Design the piece that joins a pneumatic tool changer to a robot's tool flange, with a camera bracket clamped between.

Datum: the flange's face on its axis, z toward the tool, x toward the camera.

- Flange: a 31.5 mm H7 recess 6.2 mm deep; four M6 threads, 10 mm deep, on a 50 mm circle from x; a 6 mm dowel hole on that circle at -45°.
- Bracket: 4 mm thick, with a 31.6 mm hole and clearance for screws and dowel.
- Changer: its back is at z = 25, so that tools clear the ring light. It has a 19.96 mm pilot 2 mm long, four M4 screws on a 34 mm circle from 45°, reaching 8 mm beyond its back, and a slot for a 3 mm pin at x = 16.

The last joint can give 36 N m. Tools must return to the same place after the changer is replaced. 1,000 a year.

Replacing the changer without losing position needs a pilot and a pin at each face, so this is a turned piece with drilled patterns, in 6061.

The body is 63 mm across, like the flange, and 21 mm long, from the bracket to z = 25. A 31.46 mm spigot passes through the bracket and 4.5 mm into the flange's recess, so it centres on the flange and not on the bracket. A 6 mm dowel at -45° clocks both.

The M6 heads are sunk 13 mm, well under the changer's back. From their seats at z = 12, screws 20 mm long engage 8 of the flange's 10 mm of thread.

The 20 mm bore takes the changer's pilot, and a reamed hole at x = 16 holds its 3 mm pin. The M4 threads are 9.2 mm deep; at 36 N m each screw carries 36 / (4 × 0.017) = 529 N, with the pin in reserve.

The model, in CadQuery:

```python
"""Changer adapter. Origin and x are the brief's, but z points away from the tool: the brief's z = 25 is -25 here, and its dowel at -45° is at 45°."""

from math import cos, radians, sin, tan
import cadquery as cq

PLAY = 0.04
LEAD_IN = 0.4
PITCH = {4: 0.7}
CLEAR = {6: 6.6}
FLANGE = dict(pilot_r=31.5, recess_r=15.75, bolt_r=25)  # ISO 9409-1-50-4-M6
CAMERA_ANGLE = -45
BRACKET_THICK = 4
ADAPTER, CHANGER_SCREW_R = 21, 17
CHANGER_DOWEL = dict(d=3, length=8, r=16)

ADAPTER_END = -BRACKET_THICK - ADAPTER
TOOL_SCREW_SEAT = -12


def polar(r, angle):
    return r * cos(radians(angle)), r * sin(radians(angle))


def turned(*corners):
    """Revolves an outline of (radius, z) about z."""
    return cq.Workplane("XZ").polyline(corners).close().revolve(360, (0, 0, 0), (0, 1, 0))


def cutter(d, depth, drill_d, drill_depth):
    """A reamed or tapped hole with its mouth at z = 0; depth is that of the full diameter or the thread."""
    point = drill_depth + drill_d / 2 / tan(radians(59))
    return turned((0, 0.2), (d / 2, 0.2), (d / 2, -depth), (drill_d / 2, -depth),
                  (drill_d / 2, -drill_depth), (0, -point)).val()


def reamed(d, depth):
    return cutter(d, depth, round(d - 0.1, 1), depth + 0.6)


def tapped(d, depth):
    return cutter(d, depth, round(d - PITCH[d], 2), depth + 2 * PITCH[d])


r, spigot_r = FLANGE["pilot_r"], FLANGE["recess_r"] - PLAY / 2
adapter = turned(
    (10, ADAPTER_END + LEAD_IN), (10 + LEAD_IN, ADAPTER_END), (r - 0.5, ADAPTER_END), (r, ADAPTER_END + 0.5), (r, -BRACKET_THICK),
    (spigot_r, -BRACKET_THICK), (spigot_r, 4), (spigot_r - 0.5, 4.5), (10, 4.5),
)

below = cq.Workplane(cq.Plane(origin=(0, 0, ADAPTER_END), xDir=(1, 0, 0), normal=(0, 0, -1)))

# tool screws
adapter = (
    adapter.copyWorkplane(below)
    .polarArray(FLANGE["bolt_r"], 0, 360, 4)
    .cboreHole(CLEAR[6], 10.5, TOOL_SCREW_SEAT - ADAPTER_END)
)

# changer dowel
changer_dowel = reamed(CHANGER_DOWEL["d"], CHANGER_DOWEL["length"] / 2)
adapter = adapter.cut(
    below.pushPoints([(CHANGER_DOWEL["r"], 0)]).eachpoint(lambda loc: changer_dowel.moved(loc), True)
)

# changer threads
changer_thread = tapped(4, 9.2)
adapter = adapter.cut(
    below.polarArray(CHANGER_SCREW_R, 45, 360, 4).eachpoint(lambda loc: changer_thread.moved(loc), True)
)

# dowel seat
x, y = polar(FLANGE["bolt_r"], -CAMERA_ANGLE)
adapter = adapter.cut(cq.Workplane(obj=reamed(6, 7)).translate((x, y, -BRACKET_THICK)))

result = adapter
```
